A card-edge connector sits in a metal holder, with a wire cover at the back. Between holder and cover goes an insulating plate that also takes the push when a card is plugged in, about 10 N.

Measured from the connector's centre on the holder's back face:

- Holder and cover are both 50 mm wide and 20 mm high.
- The connector's body, 32 x 9.4 mm, stands 1.5 mm out of the holder.
- Its solder tails leave in two rows 5.08 mm apart, ten in each at 2.54 mm pitch. Each tail is 1.4 mm wide and 0.4 mm thick, and they reach 5.5 mm from the holder's face.
- Two M2 screws pass from cover to holder, 12 mm either side and 7 mm up.

The place is in vacuum at room temperature, never baked. Quantity: 40 a year.

The plate must insulate, stay flat under two small screws and be cut without a tool of its own. Phenolic laminate, milled from sheet, does all three. It takes up some moisture, so its effect on pumping has to be tested.

The outline matches the holder, 50 x 20 mm. Of the 3 mm thickness, a 1.5 mm deep seat takes the connector's back, and 1.5 mm remains as the floor that bears the push. The seat is 35.2 mm long for a 32 mm body, because its corners are rounded to 1.6 mm and the body's are square.

The tails fill 24.3 x 5.5 mm. The window for them is 27 x 7 mm, which leaves at least 0.7 mm all round yet still keeps 2.5 mm of floor behind each end of the connector and 1.2 mm along its sides. The two 2.4 mm screw holes clear the seat by 1 mm.

CAD program (CadQuery, mm):

```python
"""Insulator plate. It backs the connector, whose tails pass its window.

x = 0 is the holder's back face and +x points to the cover. z = 0 is the plate's lower edge, 10 mm below the connector's centre.
"""

import cadquery as cq

SIDES = (-1, 1)
CLEAR = {2: 2.4, 3: 3.4, 4: 4.5, 5: 5.5, 6: 6.6}
HOLDER_W = 50
HOLDER_H = 10
COVER_SCREW_Y = 12
COVER_SCREW_Z = 17
EDGE_W = 32
EDGE_H = 9.4
EDGE_PLAY = 0.1
EDGE_RELIEF = 1.6
INSULATOR_T = 3
INSULATOR_SINK, TAIL_WINDOW = 1.5, (27, 7)

EDGE_ROOM = EDGE_H / 2 + EDGE_PLAY  # half the seat's height
COVER_SCREWS = [(s * COVER_SCREW_Y, COVER_SCREW_Z) for s in SIDES]


def rounded_block(wide, high, depth, radius):
    return (
        cq.Workplane("YZ", origin=(0, 0, HOLDER_H))
        .rect(wide, high)
        .extrude(depth)
        .edges("|X")
        .fillet(radius)
    )


def insulator_room(wide, high, depth):
    return rounded_block(wide, high, depth, EDGE_RELIEF)


INSULATOR_SEAT = (EDGE_W + 2 * EDGE_RELIEF, 2 * EDGE_ROOM)

screw_holes = cq.Workplane("YZ").pushPoints(COVER_SCREWS).circle(CLEAR[2] / 2).extrude(INSULATOR_T)

plate = (
    rounded_block(HOLDER_W, 2 * HOLDER_H, INSULATOR_T, 1)
    .cut(insulator_room(*INSULATOR_SEAT, INSULATOR_SINK))
    .cut(insulator_room(*TAIL_WINDOW, INSULATOR_T))
    .cut(screw_holes)
)

result = plate
```
